Design the holder for the end of a corrugated cable conduit on the swinging brush arm of a cleaning robot. It stands on two hexagon standoffs, 8 mm across with M5 threads, 38 mm apart fore and aft. Measured from the middle between their tops, the conduit's axis runs level and outward, 22 mm up. Its M16 gland has a 24 mm flange, which seats facing outward 17 mm inboard of the standoffs; a thin nut, 22 mm across flats, goes on behind. A fixed cover's edge passes 59 mm above the standoffs, and at least 20 mm must stay free under it for fingers. Someone may catch the conduit and pull it along its axis with 100 N. The place is splashed with detergent. Yearly need: 120.

Two faces at right angles do the job: one lies on the standoffs, the other holds the gland. I laser-cut it from 3 mm S235, bend it once and powder coat it against the detergent.

The foot is 52 mm wide, with 5.5 mm holes 38 mm apart. The wall has a 16.5 mm hole for the M16 gland, 22 mm up, and tapers at 45° to a round eye of 13 mm radius. This leaves 4.75 mm of steel round the hole and ends 35 mm above the standoffs, so 24 mm stays free under the cover.

A 100 N pull bends the foot most along its screw line, where the holes leave 41 mm of width: 100 × 22 / (41 × 3² / 6) = 36 MPa, far below the steel's 235 MPa.

The part in FreeCAD (millimetres):

```python
"""Conduit bracket. Rides on the wing, on two standoffs. About the middle between them."""

import math
import FreeCAD as App
import Part
from FreeCAD import Vector

SIDES = (1, -1)
UP = Vector(0, 0, 1)
RIGHT = Vector(1, 0, 0)
CLEAR = {3: 3.4, 4: 4.5, 5: 5.5, 6: 6.6, 8: 9, 10: 11}  # ISO 273 medium


def polar(r, degrees, about=(0, 0)):
    return about[0] + r * math.cos(math.radians(degrees)), about[1] + r * math.sin(math.radians(degrees))


def holes(points, way, d, depth):
    """Holes that start at the points and run along way. A thread is plain, at its major diameter."""
    return [Part.makeCylinder(d / 2, depth, Vector(*p), way) for p in points]


def bent(wall, top, end, y, t, r):
    """The section of a bent strip. Its outer faces lie at x = wall and z = 0; r is the inside radius."""
    def at(x, z):
        return Vector(x, y, z)

    back = r + t
    centre = (wall + back, back)
    edges = [
        Part.makeLine(at(wall, top), at(wall, back)),
        Part.Arc(at(wall, back), at(*polar(back, 225, centre)), at(wall + back, 0)).toShape(),
        Part.makeLine(at(wall + back, 0), at(end, 0)),
        Part.makeLine(at(end, 0), at(end, t)),
        Part.makeLine(at(end, t), at(wall + back, t)),
        Part.Arc(at(wall + back, t), at(*polar(r, 225, centre)), at(wall + t, back)).toShape(),
        Part.makeLine(at(wall + t, back), at(wall + t, top)),
        Part.makeLine(at(wall + t, top), at(wall, top)),
    ]
    return Part.Face(Part.Wire(edges))


SHEET = 3
WING_Z = 203
WING_BRUSH = (410, -338)
CONDUIT_X, CONDUIT_Z, CONDUIT_W, CONDUIT_STAND, CONDUIT_EYE = 234, 243, 52, 18, 13
CONDUIT_FEET = [(254, WING_BRUSH[1] + s * 19) for s in SIDES]

wall, high = CONDUIT_X - CONDUIT_FEET[0][0], CONDUIT_Z - WING_Z - CONDUIT_STAND
section = bent(wall, high + CONDUIT_EYE + 1, 9, -CONDUIT_W / 2, SHEET, SHEET)
bracket = section.extrude(Vector(0, CONDUIT_W, 0))

# its wall tapers to a round eye
corner = (CONDUIT_W / 2, high + CONDUIT_EYE * math.sqrt(2) - CONDUIT_W / 2)
half = [Vector(-CONDUIT_W, y, z) for y, z in [(CONDUIT_W / 2, 0), corner, polar(CONDUIT_EYE, 45, (0, high))]]
other = [Vector(p.x, -p.y, p.z) for p in reversed(half)]
eye = Part.Arc(half[-1], Vector(-CONDUIT_W, 0, high + CONDUIT_EYE), other[0]).toShape()
outline = Part.Face(Part.Wire([eye] + Part.makePolygon(other + half).Edges))
bracket = bracket.common(outline.extrude(Vector(2 * CONDUIT_W, 0, 0)))

bracket = bracket.cut(
    holes([(0, y - WING_BRUSH[1], 0) for _, y in CONDUIT_FEET], UP, CLEAR[5], SHEET)
    + holes([(wall, 0, high)], RIGHT, 16.5, SHEET)
)

result = bracket.removeSplitter()
Part.show(result)
```
